- Job: back a thin plastic rear panel where an emergency stop button is mounted, so that a push on the button reaches the frame.
- Datum: the button's axis, on the panel's inner face.
- Button: 22 mm threaded body through panel and backing; a 29 mm nut tightens from inside.
- Panel: 1.5 mm thick, with a 22.3 mm hole on the same axis.
- Frame: a horizontal aluminium tube, 20 mm square with 1.5 mm walls, whose underside is 32.5 mm above the axis and whose rear face lies against the panel. The backing is welded to it.
- Load: up to 60 N, pushed along the axis.
- Depth: wall insulation begins 10 mm inside the panel, with a 40 mm hole round the button.
- Damp, salty air. 30 a year.

A flat tab hanging from the tube is enough, so this is one laser-cut piece of 5052-H32, an alloy that welds well to the frame and resists salt.

- Thickness is 2 mm, well within the 10 mm before the insulation.
- A push of 60 N acts 32.5 mm below the weld. Over a width of 70 mm the section modulus is 70 × 2² / 6 = 47 mm³, so the bending stress is 42 MPa. That is low enough for metal softened by welding, even without help from the panel.
- The plate runs 28 mm below the axis, so the whole nut bears on metal.
- The hole is 22.3 mm, the same as the panel's, and the button's body lines up the two.
- The free lower corners have a radius of 10 mm; the upper edge stays straight for the weld.

The model, in CadQuery:

```python
"""Stop plate. It hangs from the frame's tube and backs the rear panel behind the stop button.

The button's axis is x = y = 0, and y points up. The face at z = 2 lies on the panel's inner face; z = 0 is the nut's side.
"""

import cadquery as cq

TUBE = 20
SHEET = 1.5
BRACKET_T = 2
RIM_TOP = 549
FRAME_TOP = RIM_TOP - SHEET
STOP_AT, STOP_HOLE, STOP_PLATE_W, STOP_PLATE_FOOT = (70, 495), 22.3, 70, 28  # the button's axis, across and above the ground; the hole; the plate's width, and its reach below the axis

plate = (
    cq.Workplane("XY", origin=(0, -STOP_PLATE_FOOT, 0))
    .box(STOP_PLATE_W, FRAME_TOP - TUBE - STOP_AT[1] + STOP_PLATE_FOOT, BRACKET_T, centered=(True, False, False))
    .edges("|Z and <Y")
    .fillet(10)
    .cut(cq.Workplane("XY").circle(STOP_HOLE / 2).extrude(BRACKET_T))
)

result = plate
```
